The elevator of our model airplane is made in two halves that meet on the centre plane. This note covers the left one. Datum: hinge axis, x outboard from the centre plane, y aft.

- The opening ends at x 154. The tail's trailing edge is at y 25, and the cove in front has a radius of 2.9 mm.
- A 2 mm carbon rod runs through both halves.
- A lug behind the fin holds the rod at x = 0. It is 18 mm wide in front and 6 mm at its round back end, at y 2.4.
- A 2 mm pin, 20 long, crosses the centre plane at y 6.
- A horn 2 mm thick stands on your half at x 19.7, with feet at y 3 to 10.5 and 13.5 to 21.

It swings 30 degrees each way. At 30 m/s both halves together ask about 0.037 N m, and the horn drives the other half through your joint. Each gram here costs 2 to 3 g in the nose. 60 a year.

With a gram here costing two to three in the nose, I use foamed PLA and a 0.48 mm wall. The surface is only 4.8 mm thick at the hinge, so the nose is left solid around the rod; a separate tube would not fit inside.

The joint passes half the torque, about 0.018 N m. At the centre plane the half therefore has a closed end face for glue and a solid block 11 mm long around the pin's hole.

It prints upright on its outer end, with the bore vertical and the glue face on top as a clean last layer. The bore is 2.3 mm, with two 8 mm bearings drilled to 2.05 mm: one beside the lug, where the horn pulls, and one near the outer end. The cut for the lug has slanted sides with about 2 mm of room for the swing. Two mortises take the horn's feet.

The part in CadQuery (millimetres):

```python
"""Left elevator, in its hinge's frame: x runs outboard from the pushrod, so the centre plane lies at x = -16.5; y is aft and z up."""

import math
import cadquery as cq

SKIN = 0.48  # one bead, on the flying surfaces
RIB = 0.9
GLUE_PLAY = 0.2  # on the diameter of a rod that is glued or pushed in
RUN_PLAY = 0.3  # on the diameter of a hinge rod, between its bearings
FIT_PLAY, LAND = 0.05, 8  # play and length of a hinge's bearings, which are drilled to size after printing, as is the horn's eye
EDGE = 0.8  # thickness of every trailing edge
LEAD_IN = 0.4  # chamfer at the mouth of a bore
STAB_TIP_X = 154
PIN_D, PIN_LONG = 2, 20
ROD_D = 2
ELEVATOR_LINK_X, ELEVATOR_CHORD, ELEVATOR_NOSE = 16.5, 25, 2.4
LIP = 2
END_GAP = 0.6
CORNER = (13, 7)
KNUCKLE_HALF, KNUCKLE_FLARE = 3, 1.1
AILERON_UP = 40
HORN_FOOT, HORN_NOTCH, HORN_THICK, HORN_X = (3, 21), (10.5, 13.5), 2, 3.2
JOINER_Y = 6  # the pin between the elevator's halves


def block(x0, x1, y0, y1, z0, z1):
    return cq.Workplane("XY").box(x1 - x0, y1 - y0, z1 - z0, centered=False).translate((x0, y0, z0))


def rod(x0, x1, y, d):
    """A rod along x, at height 0."""
    return cq.Workplane("YZ", origin=(x0, y, 0)).circle(d / 2).extrude(x1 - x0)


def surface(x0, x1, wall=0.0):
    """A round nose and straight flanks to the trailing edge."""
    r, slope = ELEVATOR_NOSE - wall, (ELEVATOR_NOSE - EDGE / 2) / ELEVATOR_CHORD
    end = ELEVATOR_CHORD if not wall else (r - 0.4) / slope
    y, z, thin = r * slope, r * math.sqrt(1 - slope ** 2), 0.4 if wall else EDGE / 2
    return (
        cq.Workplane("YZ", origin=(x0, 0, 0))
        .moveTo(y, z)
        .threePointArc((-r, 0), (y, -z))
        .lineTo(end, -thin)
        .lineTo(end, thin)
        .close()
        .extrude(x1 - x0)
    )


def prism(points):
    return cq.Workplane("XY").polyline(points).close().extrude(9, both=True)


middle, end = -ELEVATOR_LINK_X, STAB_TIP_X - END_GAP - ELEVATOR_LINK_X
long, deep = CORNER
front = -ELEVATOR_NOSE - 1
run = long * (deep - LIP - front) / deep
slot = (HORN_X - HORN_THICK / 2 - 0.1, HORN_X + HORN_THICK / 2 + 0.1)

# the outline, with its slanted outer corner
half = surface(middle, end).intersect(
    prism([(middle - 1, front), (end - run, front), (end, deep - LIP), (end, 40), (middle - 1, 40)])
)

# the hollow: one cell on each side of the horn
boss = PIN_LONG / 2 + 1.2
room_front = ELEVATOR_NOSE + 0.4  # a slim nose is solid round its rod
inside = 0.6
grow = 1.5 * inside
room_end, corner_y = end - inside, deep - LIP + grow / 2
corner_x = room_end - (run + grow) * (corner_y - room_front) / (corner_y - front)
inner_cell = prism([
    (middle + RIB, JOINER_Y + 2),
    (middle + boss, JOINER_Y + 2),
    (middle + boss, room_front),
    (slot[0] - 1, room_front),
    (slot[0] - 1, 40),
    (middle + RIB, 40),
])
outer_cell = prism([
    (slot[1] + 1, room_front),
    (corner_x, room_front),
    (room_end, corner_y),
    (room_end, 40),
    (slot[1] + 1, 40),
])
for cell in (inner_cell, outer_cell):
    half = half.cut(surface(middle, end, SKIN).intersect(cell))

# the bore of the hinge rod: wide as printed, and close in its bearings
half = half.cut(rod(middle - 1, end + 1, 0, ROD_D + FIT_PLAY))
bearings = (middle + PIN_LONG / 2, end - long - LAND)
for x0, x1 in (
    (middle - 1, bearings[0]),
    (bearings[0] + LAND, bearings[1]),
    (bearings[1] + LAND, end + 1),
):
    half = half.cut(rod(x0, x1, 0, ROD_D + RUN_PLAY))

# the notch for the knuckle
shift = 2 * ELEVATOR_NOSE * math.sin(math.radians(AILERON_UP / 2)) * KNUCKLE_FLARE + 0.3
y0, y1 = -ELEVATOR_NOSE - 0.8, ELEVATOR_NOSE + 0.6
w0, w1 = [KNUCKLE_HALF + KNUCKLE_FLARE * (ELEVATOR_NOSE - y) + shift for y in (y0, y1)]
half = half.cut(prism([(middle - w0, y0), (middle + w0, y0), (middle + w1, y1), (middle - w1, y1)]))

# mortises for the horn
for y0, y1 in ((HORN_FOOT[0], HORN_NOTCH[0]), (HORN_NOTCH[1], HORN_FOOT[1])):
    half = half.cut(block(*slot, y0 - 0.1, y1 + 0.1, 0, 9))

half = half.cut(block(end - long, end + long, -9, -0.4, -9, 9))  # no knife edge where the bore comes out

# the socket of the pin that joins the halves
pin_r, pin_depth = (PIN_D + GLUE_PLAY) / 2, PIN_LONG / 2 + 0.2
socket = (
    cq.Workplane("XY", origin=(middle, JOINER_Y, 0))
    .polyline([(0, 0), (0, pin_r + LEAD_IN), (LEAD_IN, pin_r), (pin_depth, pin_r), (pin_depth, 0)])
    .close()
    .revolve(360, (0, 0, 0), (1, 0, 0))
)
half = half.cut(socket)

# the small holes let the cells breathe
half = half.cut(rod(middle - 2, middle + 2, JOINER_Y + 5, 1.5))
half = half.cut(rod(end - 2, end + 3, 8, 1.5))

result = half
```
